- Hangs in the inlet of a turbomolecular pump and carries the fixed half of its upper magnetic bearing, plus a dry safety bearing. 1,500 a year.
- Datum: the underside of an aluminium spider, distances downward. The spider is 4.5 mm thick with an 8 mm bore; 1.5 mm is free above it.
- Three ring magnets, 18 x 12 x 3 mm, sit from 4.5 to 13.5 mm.
- An adjuster with an M12 x 0.5 thread bears on them from above and moves 0.5 mm either way.
- A wave spring, 17 x 12.5 mm, pushes them up from below: 100 N at its 2.5 mm height, 133 N at 2 mm.
- The safety bearing, 9 x 4 x 4 mm, sits from 12.7 to 16.7 mm.
- The rotor's 3.7 mm journal runs through it and ends at 5 mm. Rotor magnets leave a 19 mm bore around the post, and the rotor's end face lies at 18 mm.
- The magnets pull the post down with 20 N.
- High vacuum, no lubricant.

Magnets, spring, adjuster and safety bearing all have to share one axis, so one turned post carries them. 304L is practically non-magnetic, so it does not short-circuit the magnets' field, and it is ductile enough to stake.

- **Body 11.98 mm.** The magnets slide on it with 0.02 mm play. Its upper 5.5 mm is threaded for the adjuster.
- **Head 17 mm, 1 mm thick.** It supports the spring and still passes the 19 mm magnet bore. At 133 N its root sees about 6 x 133 x 1.4 / (π x 12 x 1²) = 30 MPa.
- **Bearing seat 9 mm, in the lower end.** A lip staked in to 8.4 mm holds the outer ring. Behind it a 7 mm recess keeps the inner ring free to turn.
- **Bore 5 mm, right through.** It clears the journal by 0.65 mm a side and leaves no closed pocket of gas.
- **Spigot 8.03 mm.** It presses into the spider up to a shoulder. Its end is staked out to 8.63 mm, so the 20 N pull does not rely on the press fit.

CAD program (OpenSCAD, mm):

```openscad
// Magnet post. z = 0 is the head's underside, 17 mm below the spider's underside, and z runs up.
// POST_Z, POST_HEAD_TOP, SPIDER_Z and SPIDER_TOP are heights in the pump; the spider's underside lies at 149.

$fn = 96;

EDGE = 0.2;  // broken edges
POST_D = 12;
POST_HEAD_D = 17;
POST_SPIGOT_D = 8;
POST_BORE = 5;
POST_Z = 132;
POST_HEAD_TOP = 133;
SAFETY_D = 9;
SAFETY_W = 4;
POST_ROOM_D = 7;
STAKE = 0.3;
SPIDER_Z = 149;
SPIDER_TOP = 153.5;

POST_EDGE = 0.3;  // chamfer under the spider

// Half section between two contours of [diameter, z], to revolve.
module section(outside, inside) {
    polygon([
        for (p = outside) [p[0] / 2, p[1]],
        for (i = [len(inside) - 1 : -1 : 0]) [inside[i][0] / 2, inside[i][1]]
    ]);
}

module turned(outside, inside) {
    rotate_extrude() section(outside, inside);
}

// A collar round the mouth is staked over the safety bearing's outer ring, and the spigot's end over the spider.
module post() {
    body = POST_D - 0.02;
    spigot = POST_SPIGOT_D + 0.03;
    head = POST_HEAD_TOP - POST_Z;
    shoulder = SPIDER_Z - POST_Z;
    top = SPIDER_TOP - POST_Z;
    seat = STAKE + SAFETY_W;

    outside = [
        [POST_HEAD_D - 2 * EDGE, 0],
        [POST_HEAD_D, EDGE],
        [POST_HEAD_D, head - EDGE],
        [POST_HEAD_D - 2 * EDGE, head],
        [body, head],
        [body, shoulder - POST_EDGE],
        [body - 2 * POST_EDGE, shoulder],
        [spigot, shoulder],
        [spigot, top],
        [spigot + 2 * STAKE, top],
        [spigot + 2 * STAKE, top + STAKE]
    ];
    inside = [
        [SAFETY_D - 2 * STAKE, 0],
        [SAFETY_D - 2 * STAKE, STAKE],
        [SAFETY_D, STAKE],
        [SAFETY_D, seat],
        [POST_ROOM_D, seat],
        [POST_ROOM_D, seat + 1],
        [POST_BORE, seat + 1.6],
        [POST_BORE, top + STAKE]
    ];
    turned(outside, inside);
}

post();
```
